On a robot's tool plate a camera looks straight down through a round opening in a light. This part hangs the light on the plate. The camera's axis is 26.5 mm in front of the plate's face; heights count from the light's top. The light weighs 85 g and is 32 mm deep and 31 mm high. It reaches 32 mm to the left of the axis and 16 mm to the right, with four M3 threads on a 24 mm square round the axis and a 20 mm opening that must stay clear. The plate is 9.5 mm of aluminium and can be tapped where needed. Another bracket crosses 15 mm above the light's top, and a sensor's plate stands 57 mm in front of the tool plate. The head brakes at up to 5 m/s². Needed: 150 a year.

A plain angle does this job. It is laser-cut from 2 mm steel, bent once and zinc-plated. The light hangs below the level leg from four M3 screws, so its own threads are used, and the camera looks through a 21 mm hole on the axis. A 20 mm hole would only equal the light's opening, and the screws have 0.2 mm of play to each side in their 3.4 mm holes, so the steel's edge could stand up to 0.2 mm into the opening that must stay clear. At 21 mm the edge stays at least 0.3 mm outside it.

The level leg is 36 mm wide and 43.5 mm deep, which reaches 1 mm past the light's front and stays 13.5 mm behind the sensor's plate. The upright leg is 14 mm high, 1 mm under the bracket above. Two M3 screws, 26 mm apart and 9 mm up, hold it to the plate.

Strength is no concern: the light weighs 0.83 N, and pulls with 1.26 N when the head brakes at 5 m/s² on its way down. At 26.5 mm that gives 33 N mm at the bend, or 1.4 MPa in a section of 36 x 2 mm. At rest the light sags by about 0.001 mm, so it stays centred on the camera.

The model, in CadQuery:

```python
"""Light bracket."""

import cadquery as cq


def pm(half, about=0):
    return (about - half, about + half)


CLEARANCE = {2.5: 2.9, 3: 3.4, 4: 4.5, 5: 5.5, 6: 6.6, 8: 9}
THICK_SHEET = 2
BEND_R = 1.5
AXIS_Y = -26.5
LIGHT = (32, 31)
APERTURE = 20
LIGHT_SCREWS = [(x, y) for x in pm(12) for y in pm(12, AXIS_Y)]
LIGHT_FIXINGS = [(x, 9) for x in pm(13)]

front = AXIS_Y - LIGHT[0] / 2 - 1

bracket = (
    cq.Workplane("YZ")
    .polyline([
        (front, 0),
        (0, 0),
        (0, 14),
        (-THICK_SHEET, 14),
        (-THICK_SHEET, THICK_SHEET),
        (front, THICK_SHEET),
    ])
    .close()
    .extrude(18, both=True)
)

# the bend
bracket = (
    bracket
    .edges(cq.selectors.NearestToPointSelector((0, -THICK_SHEET, THICK_SHEET)))
    .fillet(BEND_R)
    .edges(cq.selectors.NearestToPointSelector((0, 0, 0)))
    .fillet(BEND_R + THICK_SHEET)
)

bracket = (
    bracket
    .copyWorkplane(cq.Workplane("XY"))
    .center(0, AXIS_Y)
    .circle((APERTURE + 1) / 2)  # stays clear of the light's opening within the screws' play
    .cutBlind(THICK_SHEET)
    .copyWorkplane(cq.Workplane("XY"))
    .pushPoints(LIGHT_SCREWS)
    .circle(CLEARANCE[3] / 2)
    .cutBlind(THICK_SHEET)
    .copyWorkplane(cq.Workplane("XZ"))
    .pushPoints(LIGHT_FIXINGS)
    .circle(CLEARANCE[3] / 2)
    .cutBlind(THICK_SHEET)
)

result = bracket
```
